This plate carries the circuit of an insulated power module and passes its heat to a heat sink. Datum: centre of the underside, x lengthwise.

- Two M5 screws at x = ±40 clamp it to the sink. Each presses 4 kN onto the top through a metal ring, 6.4 mm inside and 8.6 mm outside.
- A ceramic-based circuit is soldered on top, over 64.4 x 16.4 mm, centred. It shrinks less than most metals as the solder cools. The underside must not end up hollow.
- Two 12 mm square heat sources of 171 W each sit above it; allow at most 0.05 K/W through the plate under each.
- A silicone seal needs at least 1 mm of bare plate round the circuit.
- The housing leaves 19.2 mm of width for |x| up to 33.6 mm, narrowing evenly to 15.4 mm from 35.5 mm on; the length may reach 93 mm.
- 200,000 a year.

Heat sets the material and thickness. Copper 2.5 mm thick gives 2.5/(390 × 0.144) = 0.045 K/W under a 12 mm source, even without sideways spread.

The middle is 67 x 18.8 mm, which leaves 1.2 mm of land beside the circuit for the seal. Sloping shoulders lead to 15 mm wide tongues that fit the housing's ends, 92.5 mm overall. The 6.4 mm bores clear M5 screws and leave 3 mm of metal to the plate's end, more than its thickness, so they pierce cleanly.

Under the ring, 4000 N over 26 mm² is 154 MPa. Hard-rolled strip carries that; soft copper would sink.

A progressive die pierces and trims the plate, with 1.5 mm corner radii, and presses the underside slightly convex to offset the pull of the cooling solder. It is drawn flat, as it sits when screwed down. Nickel plating keeps it solderable and free of tarnish.

CAD program (build123d, mm):

```python
"""Baseplate."""

from build123d import *

MOUNTS = [(-40, 0), (40, 0)]  # centres of the two M5 screws
MOUNT_BORE = 6.4
PLATE_L, TONGUE_W = 92.5, 15
PLATE_T, PLATE_W, PLATE_MID_L, PLATE_R = 2.5, 18.8, 67, 1.5


def both_sides(half):
    """An outline from its half at +y."""
    return half + [(x, -y) for x, y in reversed(half)]


def plate_outline():
    neck = PLATE_MID_L / 2 + (PLATE_W - TONGUE_W) / 2
    quarter = [(PLATE_L / 2, TONGUE_W / 2), (neck, TONGUE_W / 2), (PLATE_MID_L / 2, PLATE_W / 2)]
    return both_sides(quarter + [(-x, y) for x, y in reversed(quarter)])


with BuildPart() as plate:
    with BuildSketch() as plan:
        Polygon(plate_outline(), align=None)
        fillet(plan.vertices(), PLATE_R)
    extrude(amount=PLATE_T)
    with Locations(MOUNTS):
        Hole(MOUNT_BORE / 2)

result = plate.part
```
